We need a cross rail that joins three power modules to a cabinet's back plate; 2,000 a year. Two rails share a 25 kg unit on a vertical plate.

Datum: the middle of the rail, x across it, y along it. Each module's tray is held at one point, M6, at x 13 and y -108, 0 and 108. Nobody can reach behind the rail once it is mounted. M6 cabinet bolts pass through at x -20, y ±54. An M10 earth bolt sits at (-13, 140) and an M6 one at (-13, 27), both with their heads underneath.

The trays must lie flat on top, no more than 15 mm off the plate. Keep the length under 350. In a short circuit each tray fixing is pulled outward with about 1.3 kN. Indoor cabinet, 40 C; the rail is part of the earth path.

The rail has to lie flat under the trays, leave room for bolt heads and carry earth. A shallow channel, open toward the plate, does all three. I make it of 3 mm galvanised steel, S350GD, laser-cut and bent, which needs no tooling at 2,000 a year.

It is 338 long, 64 wide and 14 high. Under the 3 mm top there is 11 mm of room: the M10 head takes 6.4 and clears the plate by 4.6. The width puts the inner face of the leg 9 mm from the cabinet bolts, but that alone does not save the sheet when they are tightened. At 9 N·m an M6 bolt pulls with about 7.5 kN, which bends the top with some 60 N·m, and a strip of it 60 mm wide yields at about 32. So each cabinet hole gets a steel spacer, glued under it before the rail is mounted: 7 bore, 12 outside and 11 long, which fills the room under the top. The spacers are pieces of their own, and the model shows the rail without them.

The tray fixings are pressed M6 studs in 6 mm holes. Their heads sit under the sheet, so the 1.3 kN pull seats them instead of pushing them out, and no spanner is needed behind.

That pull also sets the sheet and the height. The outer fixings stand 54 mm beyond the cabinet bolts, so each bends the rail with 1.3 kN x 54 mm = 70 N·m. A rail of 2 mm sheet, 11 high, has a section modulus of only 129 mm³, which gives about 540 MPa, roughly twice what ordinary galvanised steel bears before it yields. With 3 mm, a height of 14 and an inside bend radius of 3, it is 295 mm³ and about 240 MPa, against a yield of 350 for S350GD. The height leaves 1 mm below the 15 mm limit for the bending tolerance. The cabinet holes are 7 mm, with three spares at x -13. The cut edges are broken 0.3 for the fitter's hands.

CAD program (CadQuery, mm):

```python
"""Rail."""

import cadquery as cq

POLE_PITCH = 108
POLE_Y = (-POLE_PITCH, 0, POLE_PITCH)
SHEET = 3  # galvanised S350GD; the bends have an inside radius of one thickness
EDGE_BREAK = 0.3  # on the cut edges
RAIL_L, RAIL_W, RAIL_H = 338, 64, 14  # 240 MPa when a fault pulls at the outer trays
RAIL_STUD = 13  # inward from the rail's middle
MOUNT_D = 7  # clears M6
EARTH_Y = {10: 140, 6: 27}
MOUNT_AT = [(-RAIL_STUD, y) for y in POLE_Y] + [(-20, s * POLE_PITCH / 2) for s in (-1, 1)]  # three spares, two for the cabinet bolts, each with a spacer glued under it
WASHER = {4: (4.3, 9, 0.8), 6: (6.4, 12, 1.6), 10: (10.5, 21, 2)}  # ISO 7089, M10 to BS 4320: bore, outside, thickness


def bent_block(width, height, radius):
    """A block as long as the rail, standing on z = 0, with its upper long edges rounded."""
    return (
        cq.Workplane("XY")
        .box(width, RAIL_L, height, centered=(True, True, False))
        .edges("|Y and >Z")
        .fillet(radius)
    )


rail = bent_block(RAIL_W, RAIL_H, 2 * SHEET).cut(
    bent_block(RAIL_W - 2 * SHEET, RAIL_H - SHEET, SHEET)
)

# Both edges of the rim, but not the short ones across the sheet
rail = rail.edges("(<Y or >Y or <Z) exc (<Z and |X)").chamfer(EDGE_BREAK)

rail = (
    rail.faces(">Z")
    .workplane(origin=(0, 0, 0))
    .pushPoints(MOUNT_AT)
    .hole(MOUNT_D)
    .pushPoints([(RAIL_STUD, y) for y in POLE_Y])
    .hole(6)  # pressed studs M6
)
for d, y in EARTH_Y.items():
    rail = rail.pushPoints([(-RAIL_STUD, y)]).hole(WASHER[d][0])

result = rail
```
